The back of a survey drone has an opening over the avionics, 107 mm wide with 8 mm corner radii, shut by a 1 mm lid; we need the ledge that rims its rear 194 mm, bonded under the 1 mm skin, to carry a 5 x 4 mm foam tape squeezed to 2.4 mm against rain and to take the lid's M3 screw. Measured forward from the opening's rear edge, that screw stands at 16 mm on the centreline, two ribs on the lid end at 10 mm, 36 mm to each side, and a former on the lid begins at 23 mm, while a frame stands 10 mm behind the edge and 8 mm tubes lie against the skin's inside, their middles 61 mm or more to each side. The tape pushes back with 4 kPa, the surface curves across and falls toward the tail, and we need 100 a year.

The ledge has to follow a doubly curved skin at a constant depth, which suits sintered PA12: at 100 a year it needs no tool.

The lid's underside lies 1 mm below the outer surface, so the ledge's top lies at 3.4 mm and leaves the 2.4 mm gap. It is 7.4 mm wide for the 5 mm tape and 1.4 mm thick. The tape's load on this half is only about 480 × 5 mm² × 4 kPa = 10 N. Outside the opening the section steps up to a 3.7 mm rim, which reaches 6 mm under the skin for the glue and stays clear of tubes and frame: its lower edge passes over the tubes with about 0.8 mm to spare.

The screw's boss, 16 mm wide, stands inside the ledge and is tied to it from below. It ends 1 mm short of the lid's former. Its top comes within 0.1 mm of the lid, so the screw pulls up against plastic and can't crush the tape. A stepped hole takes a heat-set insert 4 mm long.

The model, in CadQuery:

```python
"""Aft hatch land. x points right, y forward, and z up from the seam between the fuselage's halves; the opening's rear edge lies at y = -580."""

import math
import cadquery as cq

BOND = 0.1
SHELL = 1
WALL = 1.4
SEAM = 0.4  # gap at a hatch or field joint
DRAFT, BELLY_DRAFT = math.tan(math.radians(2)), math.tan(math.radians(3))  # the full belly has steep flanks
NOSE, TAIL_END = 712, -1474
FUSELAGE = [  # y, half width, height, depth, fullness above, fullness below
    (NOSE, 0, 0, 0, 2, 2.2), (690, 39, 19, 30, 2, 2.3), (640, 69, 36, 58, 2.1, 2.5), (560, 96, 54, 87, 2.2, 2.8),
    (460, 113, 68, 108, 2.2, 3.1), (300, 124, 80, 123, 2.3, 3.7), (150, 125, 90, 128, 2.6, 4.2), (-85, 116, 107, 125, 3.4, 4.4),
    (-250, 107, 107, 114, 3.4, 3.6), (-420, 92, 102, 97, 3, 2.9), (-600, 78, 93, 80, 2.7, 2.6), (-800, 67, 82, 67, 2.5, 2.5),
    (-1015, 60, 70, 58, 2.4, 2.4), (-1250, 54, 57, 50, 2.3, 2.3), (-1380, 48, 48, 46, 2.1, 2.1), (TAIL_END, 41.5, 41.5, 41.5, 2, 2)]
REAR_HATCH = (-192, -580, 107, 8)  # front, rear, width, corner radius
LAND = 7  # the land reaches so far inside the opening's edge, and 1 less outside it
AFT_FRAME = -790
REAR_HATCH_SCREW = -564
SEAL_GAP = 2.4


def smooth(rows, x):
    """The row at x, on curves through the given rows that never overshoot them."""
    k = max(0, min(len(rows) - 2, sum(r[0] <= x for r in rows) - 1))
    step = lambda i: rows[i + 1][0] - rows[i][0]
    t, out = (x - rows[k][0]) / step(k), []
    for c in range(1, len(rows[0])):
        rate = lambda i: (rows[i + 1][c] - rows[i][c]) / step(i)

        def slope(i):
            if i in (0, len(rows) - 1):
                return rate(min(i, len(rows) - 2))
            a, b = 2 * step(i) + step(i - 1), step(i) + 2 * step(i - 1)
            return (a + b) / (a / rate(i - 1) + b / rate(i)) if rate(i - 1) * rate(i) > 0 else 0

        out.append((1 - t) ** 2 * ((1 + 2 * t) * rows[k][c] + t * step(k) * slope(k)) + t * t * ((3 - 2 * t) * rows[k + 1][c] + (t - 1) * step(k) * slope(k + 1)))
    return out


def steps(a, b, count):
    return [a + (b - a) * k / count for k in range(count + 1)]


def slab(x=(-2100, 2100), y=(-1600, 800), z=(-400, 600)):
    size = [abs(b - a) for a, b in (x, y, z)]
    return cq.Workplane("XY").box(*size, centered=False).translate((min(x), min(y), min(z)))


def inward(at, y, inset):
    """The half width, height and depth that at(y) gives, inset square to their curves."""
    slopes = [math.atan2(a - b, 0.2) for a, b in zip(at(y - 0.2)[:3], at(y))]
    return [at(y + inset * math.sin(s))[i] - inset * math.cos(s) for i, s in enumerate(slopes)]


def hull_row(y, inset=0):
    """Half width, height, depth and the two fullnesses of the fuselage at y, inset below its surface."""
    rows = [(math.sqrt(NOSE - r[0]), *r[1:]) for r in FUSELAGE]
    at = lambda v: smooth(rows, math.sqrt(max(NOSE - v, 0)))
    return [*inward(at, y, inset), *at(y)[3:]]


def hull_z(y):
    """Height of the back along the middle."""
    return hull_row(y)[1]


def arch_points(w, h, n, count=20, draft=DRAFT):
    """Half an oval from +x over its crown to -x; n = 2 is an ellipse, more is fuller."""
    turns = [(math.cos(a), math.sin(a)) for a in steps(0, math.pi, count)]
    reach = [(abs(c) ** n + abs(s) ** n) ** (-1 / n) for c, s in turns]
    return [((w - draft * abs(h) * r * s) * r * c, h * r * s) for r, (c, s) in zip(reach, turns)]


def arch(y, side, inset=0):
    w, up, down, n_up, n_down = hull_row(y, inset)
    points = [cq.Vector(x, y, z) for x, z in (arch_points(w, up, n_up) if side > 0 else arch_points(w, -down, n_down, draft=BELLY_DRAFT))]
    points[0].z = points[-1].z = 0
    return cq.Edge.makeSpline(points, parameters=list(range(len(points))))


def hull_stations(front, rear):
    a, b = (math.sqrt(NOSE - y) for y in (front, rear))
    us = steps(a, b, max(round((b - a) / 0.6), 5))
    ends = lambda p, q: [p + (q - p) * f for f in (0.2, 0.55)]  # closer at both ends
    return [NOSE - u * u for u in sorted([*us, *ends(*us[:2]), *ends(us[-1], us[-2])])]


def hull_wire(y, inset):
    return cq.Wire.assembleEdges([arch(y, 1, inset), arch(y, -1, inset)])


def hull(front, rear, inset):
    return cq.Workplane(obj=cq.Solid.makeLoft([hull_wire(y, inset) for y in hull_stations(front, rear)]))


def hatch_prism(grow):
    front, rear, w, r = REAR_HATCH
    return (
        cq.Workplane("XY", origin=(0, (front + rear) / 2, 40))
        .rect(w + 2 * grow, front - rear + 2 * grow)
        .extrude(100)
        .edges("|Z")
        .fillet(r + grow)
    )


INSIDE = SHELL + BOND


def insert_hole(place, d, top, long):
    """For a heat-set insert whose face lies at top, with room for the screw's tip."""
    seat = cq.Workplane(place).workplane(offset=top + 3).circle((d + 1) / 2).extrude(-(long + 3))
    tip = cq.Workplane(place).workplane(offset=top).circle((d + 0.3) / 2).extrude(-(long + 4))
    return seat.union(tip)


def hatch_land():
    """A recessed flange all round the rear hatch. It is printed in two halves."""
    floor = SHELL + SEAL_GAP
    front, rear = REAR_HATCH[:2]
    return (
        hatch_prism(LAND - 1)
        .cut(hatch_prism(-LAND))
        .intersect(hull(front + 20, rear - 20, INSIDE))
        .cut(hull(front + 22, rear - 22, floor + WALL))
        .cut(hatch_prism(SEAM).cut(hull(front + 24, rear - 24, floor)))
    )


LAND_JOINT = (REAR_HATCH[0] + REAR_HATCH[1]) / 2

y, edge = REAR_HATCH_SCREW, REAR_HATCH[1] + LAND - 0.5
REAR_SCREW_AT = cq.Plane(origin=(0, y, hull_z(y)), xDir=(1, 0, 0), normal=(0, hull_z(y - 2) - hull_z(y + 2), 4))

result = (
    hatch_land()
    .intersect(slab(y=(LAND_JOINT, AFT_FRAME)))
    .union(slab((-8, 8), (edge, y + 6), (hull_z(y) - 11, 120)).intersect(hull(y + 20, y - 30, INSIDE)))
    .union(slab((-8, 8), (edge - 10, edge + 1), (hull_z(y) - 11, hull_z(edge - 10) - SHELL - SEAL_GAP - 0.8)))
    .cut(insert_hole(REAR_SCREW_AT, 3, -INSIDE - 0.3, 4))
)
```
